A 24 V joint motor has 24 stator teeth, each with one coil. Radii count from the motor's axis, and heights from the middle of the core.

- Tooth: 2.8 mm wide and 10.3 mm long over its insulation. The slot is free from 22.25 to 29.65 mm radius.
- The next tooth is 15° away, and its coil needs the other half of the slot.
- The rotor's spokes pass 8.6 mm above the core's middle.
- Each phase has four parallel paths of two coils, with 64 turns in series in each path.
- Rated phase current is 12.3 A, in bursts, with a peak of about 50 A at stall.
- The turns must not shift or chafe as the wearer walks.
- 36,000 coils a year.

Two coils share 64 turns, so each has 32. I wind enamelled copper, 0.5 mm bare and 0.55 mm over the enamel, straight on the tooth, then impregnate and bake it so that nothing moves.

The turns lie in three layers of 12, 10 and 10. The slot narrows toward its root: there, at 22.75 mm radius, a third layer would cross the slot's middle into the next coil's half. The third layer therefore starts further out, by 2.5 turns, and so does the second, which carries it. The winding ends at 29.3 mm, inside the slot.

The ends are half-round over the core, so the wire makes no sharp bend. The coil reaches 7.9 mm from the core's middle, 0.7 mm short of the spokes.

Each wire carries 12.3 / 4 = 3.1 A, or 15.7 A/mm². That is a short-duty figure; long spells need a watch on the temperature. At stall each wire carries 50 / 4 = 12.5 A, or 64 A/mm², which heats the copper by over 20 °C a second. A temperature sensor follows that too late, so the motor's driver must also cut the stall current by time, after about a second.

The model, in CadQuery:

```python
"""Coil. x = 0 is the middle of the innermost turn, 22.75 mm from the motor's axis, and z = 0 is the middle of the core."""

import cadquery as cq

TOOTH_W = 2.3
SHEET_T, SHEETS = 0.35, 28
STACK = SHEET_T * SHEETS
COAT_T = 0.25
WIRE_D, WIRE_PITCH = 0.5, 0.55
LAYER_TURNS = (12, 10, 10)  # outward, inward and outward again
LAYER_SETBACKS = (0, 2.5, 2.5)  # in turns from the tooth's root, where the slot is narrow


def layer_offset(layer):
    """From a tooth's middle to the wire's middle line."""
    return TOOTH_W / 2 + COAT_T + (layer + 0.5) * WIRE_PITCH


def coil_layers():
    """Where the turns of each layer lie in the slot beside a tooth along +x, from the root to the shoe."""
    return [[((setback + k) * WIRE_PITCH, layer_offset(layer)) for k in range(turns)]
            for layer, (setback, turns) in enumerate(zip(LAYER_SETBACKS, LAYER_TURNS))]


eye = layer_offset(0) - WIRE_D / 2
side = cq.Sketch()
for turns in coil_layers():
    first, last = turns[0], turns[-1]
    side = (
        side.push(turns).circle(WIRE_D / 2).reset()
        .polygon([last, first, (first[0], eye), (last[0], eye), last])  # enamel and varnish fill the gaps
        .clean()
    )

legs = (
    cq.Workplane("XY", origin=(0, 0, -STACK / 2))
    .placeSketch(side)
    .extrude(STACK)
    .mirror("XZ", union=True)
)
end = (
    cq.Workplane("XY", origin=(0, 0, STACK / 2))
    .placeSketch(side)
    .revolve(180, (0, 0, 0), (1, 0, 0))
)

result = legs.union(end).union(end.mirror("XY"))
```
